Breakers in an electrical box are worked through a 157 x 82 mm opening in its lid. This part closes the space around them and seats the opening's flap.

Zero: opening's centre, lid's outer face; y toward the lid's hinge, z inward.

- Lid: 1.2 mm steel, M4 studs at x ±65, y ±55. A foam loop on it, 177 x 97 mm, 5 wide, 2 thick, wants squeezing to 1.4 mm.
- Devices: up to eight 18 mm modules, fronts 45 mm high reaching z 21 or nearer, shoulders at z 39. The usual breaker fills x −45 to 36. No finger may pass beside it.
- Flap: 4 mm trunnions at y 34, z 3.3, reaching x ±82, to be retained. It shuts on foam, 157 x 61 mm, 5 wide, seated at z 8.5; suction adds 19 N.
- Flap's latch: 20 mm wide, y −42.4 to −34, to z 17, outside that foam.
- Room: x ±93, y ±80.
- IP54. 4,000 a year.

The frame seals twice, against the lid and under the flap, and the breakers must still come through. A deep well, a latch pocket, a sealing rim and bosses in one piece call for moulding. PC-ABS V0 is flame-retardant and gives a clean visible face.

Four bosses stand on the lid around the studs. Tightening the nuts therefore cannot squeeze the foam under the rim beyond 1.4 mm, 30%.

The well's floor is at z 24, so device fronts at z 21 stand 3 mm through it. The window is 46 mm high and leaves 0.5 mm on each side of them. It is moulded open over 82 mm for the usual breaker. Half-module blanks close the rest, to be broken out along sharp scores. These are 1.5 mm deep in a 2 mm floor, which leaves 0.5 mm. Scores only 0.8 mm deep would leave 1.2 mm, too thick for tough PC-ABS to part cleanly. A 40° lead-in guides the breaker's front as the lid swings shut.

The flap's trunnions lie in slots that the lid closes, so no hinge pins are needed. The latch sits outside the flap's seal, so its pocket, 18 mm deep from the lid's face, has a closed bottom.

The part in CadQuery (millimetres):

```python
"""Window frame."""

import math

import cadquery as cq

SHEET = 1.2
M4_HOLE = 4.5
WALL = 2.5
ROUND = 1.2
THIN_ROUND = 1
OPENING_W = 157
OPENING_L = 82
FLAP_Y = 34
FLAP_Z = 3.3
LATCH_W = 20
LATCH_Z = 17
FRAME_L, FRAME_Z, WINDOW_Z, WINDOW_L, MODULE = 124, 8.5, 24, 46, 18  # window for eight modules to DIN 43880
WELL_W = 8 * MODULE + 3
WELL_L = 50
LATCH_Y = -OPENING_L / 2
FRAME_STUDS, WINDOW_LAND = [(x, y) for x in (-65, 65) for y in (-55, 55)], 0.8
SCORE_DEPTH = 1.5  # leaves 0.5 of the well's floor to break
SQUEEZED = 1.4
BREAKER_POLE = 1.5 * MODULE
BREAKER_X = -MODULE / 4


def level(z, x=0, y=0):
    return cq.Workplane("XY", origin=(x, y, z))


def pair(x, y=0):
    return [(-x, y), (x, y)]


def rounded(width, length, radius):
    return cq.Sketch().rect(width, length).vertices().fillet(radius)


def roots(z):
    """The edges at one height that lie inside the outline of the plate."""
    x, y = OPENING_W / 2 + 10.5, FRAME_L / 2 - 1
    return cq.selectors.BoxSelector((-x, -y, z - 0.1), (x, y, z + 0.1), boundingbox=True)


back = FRAME_Z + WALL
frame = level(FRAME_Z).placeSketch(rounded(OPENING_W + 23, FRAME_L, 6)).extrude(WALL)

# rim that presses the gasket on the lid
rim = (
    level(FRAME_Z)
    .placeSketch(rounded(OPENING_W + 17, OPENING_L + 12, 5))
    .extrude(SHEET + SQUEEZED - FRAME_Z, taper=1)
)
rim_inside = (
    level(SHEET + SQUEEZED)
    .placeSketch(rounded(OPENING_W + 13, OPENING_L + 8, 3))
    .extrude(FRAME_Z - SHEET - SQUEEZED, taper=1)
)
frame = frame.union(rim).cut(rim_inside)

# stud bosses
bosses = level(FRAME_Z).pushPoints(FRAME_STUDS).circle(4.2).extrude(SHEET - FRAME_Z, taper=1)
frame = frame.union(bosses).edges(roots(FRAME_Z)).fillet(ROUND)

# trunnion seats
trunnions = pair(OPENING_W / 2 + 1.8, FLAP_Y)
seats = level(FRAME_Z).pushPoints(trunnions).rect(3, 9).extrude(SHEET - FRAME_Z, taper=1)
slots = level(SHEET).pushPoints(trunnions).rect(3.6, 4.4).extrude(FLAP_Z + 2.1 - SHEET, taper=1)
frame = frame.union(seats).cut(slots)

# well, latch pocket
for y, width, length, z in ((0, WELL_W, WELL_L, WINDOW_Z), (LATCH_Y + 2.8, LATCH_W + 4, 10.4, LATCH_Z + 1)):
    outside = (
        level(back, y=y)
        .placeSketch(rounded(width + 4, length + 4, 4))
        .extrude(z + 2 - back, taper=1)
        .faces(">Z").edges().fillet(2.5)
    )
    inside = (
        level(FRAME_Z, y=y)
        .placeSketch(rounded(width, length, 2))
        .extrude(z - FRAME_Z, taper=1)
        .faces(">Z").edges().fillet(THIN_ROUND)
    )
    frame = frame.union(outside).cut(inside)
frame = frame.edges(roots(back)).fillet(ROUND)

# scores of the break-out blanks, half a module each; sharp, so that they part
score = -SCORE_DEPTH - THIN_ROUND
across = level(WINDOW_Z + SCORE_DEPTH).rarray(MODULE / 2, 1, 17, 1).rect(1, WINDOW_L).extrude(score)
along = level(WINDOW_Z + SCORE_DEPTH).rarray(1, WINDOW_L - 1, 1, 2).rect(8 * MODULE, 1).extrude(score)
frame = frame.cut(across).cut(along)

# with a lead-in for the breaker's nose
window_w = 3 * BREAKER_POLE + 1
lead_z = 2 - WINDOW_LAND
lead = lead_z * math.tan(math.radians(40))
lead_in = (
    level(WINDOW_Z + WINDOW_LAND, x=BREAKER_X)
    .rect(window_w, WINDOW_L)
    .workplane(offset=lead_z)
    .rect(window_w + 2 * lead, WINDOW_L + 2 * lead)
    .loft(ruled=True)
)
window = level(WINDOW_Z + WINDOW_LAND, x=BREAKER_X).rect(window_w, WINDOW_L).extrude(-WINDOW_LAND)
frame = frame.cut(lead_in).cut(window)

holes = level(SHEET).pushPoints(FRAME_STUDS).circle(M4_HOLE / 2).extrude(back - SHEET)
frame = frame.cut(holes)

result = frame
```
